This is the body of an electric cylinder, 525 mm long between a neck and a front cap that are both 80 mm square. Measure from the neck's end.

Both neighbours have a Ø66.95 spigot, 5 mm high, and four M8 screws on a 62 mm square that reach up to 19.5 mm in. A piston with Ø64 acetal rings slides inside. A bronze key, 10 wide, 8 thick and 446 long, stops it from turning; its back lies 34 mm from the axis, and it has seven M4 threads 65 mm apart, centred at 262.5.

On the opposite side two magnetic switches, 6.3 mm wide under a 4.8 mm neck and 5.5 mm deep, are set near 92 and 454 mm. A grease nipple must be reached there at 168 mm, through a hole that an M10 × 1 plug shuts. Air must get in and out at both ends through M10 × 1 breathers.

The axial load is 10.8 kN. 120 a year.

The section hardly changes over 525 mm, and 120 barrels are 63 m of profile a year. That pays for one extrusion die in 6063-T6 and saves milling long slots.

The profile is 80 mm square. Its die forms the bore, four 6.75 mm screw ports, the key's 10.4 mm seat, and T-slots at 12 mm either side of the middle on three faces. Between a slot and the honed bore 3.6 mm is left. The bored ends are weakest: about 2,380 mm² of metal carries the load there at 4.5 MPa.

The bore is extruded at 63.5 mm and honed to 64 mm for the piston's rings. Each end is faced and bored to 67 mm, 6 mm deep, and a 4 mm cone leads the rings in.

The ports are tapped M8, 24 mm deep. Seven countersunk holes hold the key, with a breather hole beyond each of its ends. A threaded port faces the nipple.

The model, in CadQuery:

```python
"""Barrel. z = 0 is its middle: the neck's end is at z = -262.5, and the key's side is +x."""

import cadquery as cq

STROKE_IN = 130
OVERRUN = 10
STOP_IN = STROKE_IN + OVERRUN
PITCH = {3: 0.5, 4: 0.7, 6: 1, 8: 1.25, 10: 1.5, 16: 2}
CLEAR = {3: 3.2, 4: 4.5, 6: 6.6, 8: 9, 10: 11, 16: 18}
SINK_D = {4: 9.2, 10: 22.8}
BARREL_W, BARREL_R, BARREL_BORE, BARREL_Z, BARREL_L, BARREL_HOLES, BARREL_DEPTH = 80, 8, 64, 418, 525, 62, 24
BARREL_MID = BARREL_Z + BARREL_L / 2
SLOT_Y, SLOT_MOUTH, SLOT_LIP, SLOT_W, SLOT_DEPTH = 12, 5, 1.5, 6.5, 5.5  # sensor slots
FLUTE_Y, FLUTE_W, FLUTE_DEPTH = 25, 3, 1.2
REGISTER_D, REGISTER_L, LEAD_IN_L = 67, 6, 4  # bored in the faced ends; a cone leads the wear rings into the honed bore
REGISTER_CHAMFER = 0.3
KEY_BACK = 34
KEY_SEAT = 10.4
KEY_SCREWS = [65 * k for k in range(-3, 4)]
BREATHERS, BREATHER_THREAD = (-230, 230), 10
SCREW_Z = 412
RETAINER_TOP = SCREW_Z
BUFFER_T = 20
STRIKER_T = 3
NUT_FLANGE_T = 10
NUT_Z = RETAINER_TOP + BUFFER_T + STRIKER_T + 6 + NUT_FLANGE_T + STOP_IN  # drawn in, the heads of its M6 screws meet the striker ring
PORT_Z, PORT_THREAD = NUT_Z - NUT_FLANGE_T / 2, 10  # at stroke 0 a port in the barrel faces the nut's grease nipple

# The bore's outline at one end, as (radius, z)
BORE_END = [
    (0, BARREL_L / 2),
    (REGISTER_D / 2 + REGISTER_CHAMFER, BARREL_L / 2),
    (REGISTER_D / 2, BARREL_L / 2 - REGISTER_CHAMFER),
    (REGISTER_D / 2, BARREL_L / 2 - REGISTER_L),
    (BARREL_BORE / 2, BARREL_L / 2 - REGISTER_L - LEAD_IN_L),
]
BORE = BORE_END + [(r, -z) for r, z in BORE_END[::-1]]

face = BARREL_W / 2

# The extruded profile: sensor slots on three faces, flutes on all four, screw ports, a seat for the key in the bore.
flutes = (
    cq.Workplane("XY")
    .pushPoints([(face, -FLUTE_Y), (face, FLUTE_Y)])
    .rect(2 * FLUTE_DEPTH, FLUTE_W)
    .extrude(BARREL_L / 2, both=True)
)
slot_mouths = (
    cq.Workplane("XY")
    .pushPoints([(face, -SLOT_Y), (face, SLOT_Y)])
    .rect(2 * SLOT_DEPTH, SLOT_MOUTH)
    .extrude(BARREL_L / 2, both=True)
)
slot_x = face - (SLOT_LIP + SLOT_DEPTH) / 2
slots = (
    cq.Workplane("XY")
    .pushPoints([(slot_x, -SLOT_Y), (slot_x, SLOT_Y)])
    .rect(SLOT_DEPTH - SLOT_LIP, SLOT_W)
    .extrude(BARREL_L / 2, both=True)
    .union(slot_mouths)
)
key_seat = cq.Workplane("XY").box(KEY_BACK, KEY_SEAT, BARREL_L, centered=(False, True, True))
bore = cq.Workplane("XZ").polyline(BORE).close().revolve(360, (0, 0, 0), (0, 1, 0))

barrel = (
    cq.Workplane("XY")
    .box(BARREL_W, BARREL_W, BARREL_L)
    .edges("|Z")
    .fillet(BARREL_R)
    .cut(bore)
    .cut(key_seat)
)
for angle in (0, 90, 180, 270):
    barrel = barrel.cut(flutes.rotate((0, 0, 0), (0, 0, 1), angle))
for angle in (90, 180, 270):
    barrel = barrel.cut(slots.rotate((0, 0, 0), (0, 0, 1), angle))

# Screw ports, opened to the thread's diameter at both ends
barrel = (
    barrel.faces(">Z")
    .workplane(origin=(0, 0, 0))
    .rect(BARREL_HOLES, BARREL_HOLES, forConstruction=True)
    .vertices()
    .hole(8 - PITCH[8])
)
for end in (">Z", "<Z"):
    barrel = (
        barrel.faces(end)
        .workplane(origin=(0, 0, 0))
        .rect(BARREL_HOLES, BARREL_HOLES, forConstruction=True)
        .vertices()
        .hole(8, BARREL_DEPTH)
    )

# Key screws and breathers on the key's side, the grease port opposite
barrel = (
    barrel.copyWorkplane(cq.Workplane("YZ", origin=(face, 0, 0)))
    .pushPoints([(0, z) for z in KEY_SCREWS])
    .cskHole(CLEAR[4], SINK_D[4], 90, depth=BARREL_W / 4)
    .copyWorkplane(cq.Workplane("YZ", origin=(face, 0, 0)))
    .pushPoints([(0, z) for z in BREATHERS])
    .hole(BREATHER_THREAD, BARREL_W / 4)
    .copyWorkplane(cq.Workplane("ZY", origin=(-face, 0, 0)))
    .pushPoints([(PORT_Z - BARREL_MID, 0)])
    .hole(PORT_THREAD, BARREL_W / 4)
)

result = barrel
```
